A guard over a band saw's blade travels with the wheel door on two supports; this is the left one, 400 a year. Sizes count from the door's front face and top edge; the face has holes for two M5 screws, 16 and 33 mm down. The support reaches back over the saw's fixed deck, which begins 36 mm behind the face and lies 1 mm above the edge. The guard's foot rests on the support 8 mm above the edge, 46 to 86 mm back. Its M6 screw, 8 mm long, passes through the foot's 2 mm and stands 64 mm back and 10 mm left of the M5 screws, and the foot reaches from 4 mm right to 20 mm left of them. The support mustn't scrape the deck as the door swings. A slipping hand can push the guard back with 150 N, up to 120 mm above its foot; each support takes half.

Only 7 mm lie between the deck and the guard's foot, and they must hold both the support and its clearance. A plate 4 mm thick leaves 3 mm over the deck, and gives the guard's M6 screw four turns of thread, so no nut has to fit underneath. The screw's end stands 2 mm out below the plate, which leaves 1 mm there: a longer screw would scrape.

The part is one strip of S235, 56 mm wide, bent once: an arm 90 mm long over the door and a 49 mm leg down its front. The width carries the whole foot, which lies to one side of the M5 screws.

Pushed back 128 mm above the door's edge, 75 N bend the support there with 9,600 N mm, or 9,600 x 6/(56 x 4²) = 64 MPa. The arm's end dips by about 9,600 x 88²/(2 x 210,000 x 299) = 0.6 mm and stays clear of the deck. At the M6 screw, 66 mm along, the arm's own dip is 0.3 mm of the 1 mm. The door's sheet gives too and isn't in this sum, so a hard push may set the screw's end down on the deck; the door is shut then, so it rests there and doesn't scrape.

It's laser cut, bent, tapped in a jig and powder coated in the door's grey.

CAD program (build123d, mm):

```python
"""Left cover angle, the guard's left support.

x runs back from the deck's front edge, 36 behind the door's front face; y runs left from the M5 screws;
z runs up from the arm's top, 8 above the door's top edge. ANGLE_TOP and ANGLE_HOLE_ZS are heights above
the floor, where the door's top edge is at 765. ANGLE_YS and BLADE_COVER_Y count left from the blade, and
the 56 in BLADE_COVER_HOLE from the guard's middle.
"""

from build123d import *

BACK = (1, 0, 0)
LEFT = (0, 1, 0)
UP = (0, 0, 1)
DOWN = (0, 0, -1)
CUT = Mode.SUBTRACT
ON_BASE = (Align.CENTER, Align.CENTER, Align.MIN)
CLEAR = {3: 3.4, 4: 4.5, 5: 5.5, 6: 6.6, 8: 9, 10: 11, 12: 13, 16: 17}
DOOR_DEEP = 36
ANGLE_YS, ANGLE_W, ANGLE_T, ANGLE_TOP, ANGLE_HOLE_ZS = (58, -34), 56, 4, 773, (749, 732)
BLADE_COVER_Y = 12
BLADE_COVER_DEEP = 50
BLADE_COVER_HOLE = (28, 56)


def at(point, way=UP, spin=0):
    """The place whose z axis points along way; on an upright face its y axis points up."""
    level = Vector(UP).cross(Vector(way))
    return Plane(point, x_dir=level if level.length > 1e-6 else BACK, z_dir=way).location * Rot(0, 0, spin)


def bosses(d, points, way, length, mode=Mode.ADD):
    with Locations(*[at(point, way) for point in points]):
        Cylinder(d / 2, length, align=ON_BASE, mode=mode)


def holes(d, points, way, depth):
    bosses(d, points, way, depth, CUT)


def outline(plane, corners):
    """A sketch through corners (u, v) or (u, v, radius)."""
    with BuildSketch(plane) as sketch:
        Polygon(*[corner[:2] for corner in corners], align=None)
        for u, v, radius in (corner for corner in corners if len(corner) == 3 and corner[2]):
            fillet(sketch.vertices().sort_by_distance((u, v, 0))[0], radius)
    return sketch.sketch


def sketch_plane(axis, place):
    return {"X": (Plane.YZ.offset(place), BACK), "Y": (Plane.XZ.offset(-place), LEFT), "Z": (Plane.XY.offset(place), UP)}[axis]


def prism(axis, start, end, corners, mode=Mode.ADD):
    """An outline extruded along X (corners are y, z), Y (x, z) or Z (x, y)."""
    plane, way = sketch_plane(axis, start)
    extrude(outline(plane, corners), amount=end - start, dir=way, mode=mode)


def folded(axis, start, end, path, t, radius=None):
    """Sheet of thickness t to the left of path, bent with an inside radius of t unless another is given."""
    radius = radius or t
    points = [Vector(*point) for point in path]
    runs = [(b - a).normalized() for a, b in zip(points, points[1:])]
    near, far = [], []
    for point, before, after in zip(points, [runs[0], *runs], [*runs, runs[-1]]):
        turn = before.cross(after).Z
        other = point + Vector(UP).cross(before + after) * (t / (1 + before.dot(after)))
        radii = (0, 0) if abs(turn) < 1e-6 else (radius + t, radius) if turn > 0 else (radius, radius + t)
        near.append((point.X, point.Y, radii[0]))
        far.append((other.X, other.Y, radii[1]))
    prism(axis, start, end, near + far[::-1])


hand = 1

front = -DOOR_DEEP - ANGLE_T
with BuildPart() as angle:
    folded("Y", -ANGLE_W / 2, ANGLE_W / 2, [(BLADE_COVER_DEEP, 0), (front, 0), (front, -49)], ANGLE_T)
    holes(CLEAR[5], [(front, 0, z - ANGLE_TOP) for z in ANGLE_HOLE_ZS], BACK, ANGLE_T)
    holes(6, [(BLADE_COVER_HOLE[0], hand * (BLADE_COVER_Y + BLADE_COVER_HOLE[1] - ANGLE_YS[0]), 0)], DOWN, ANGLE_T)

result = angle.part
```
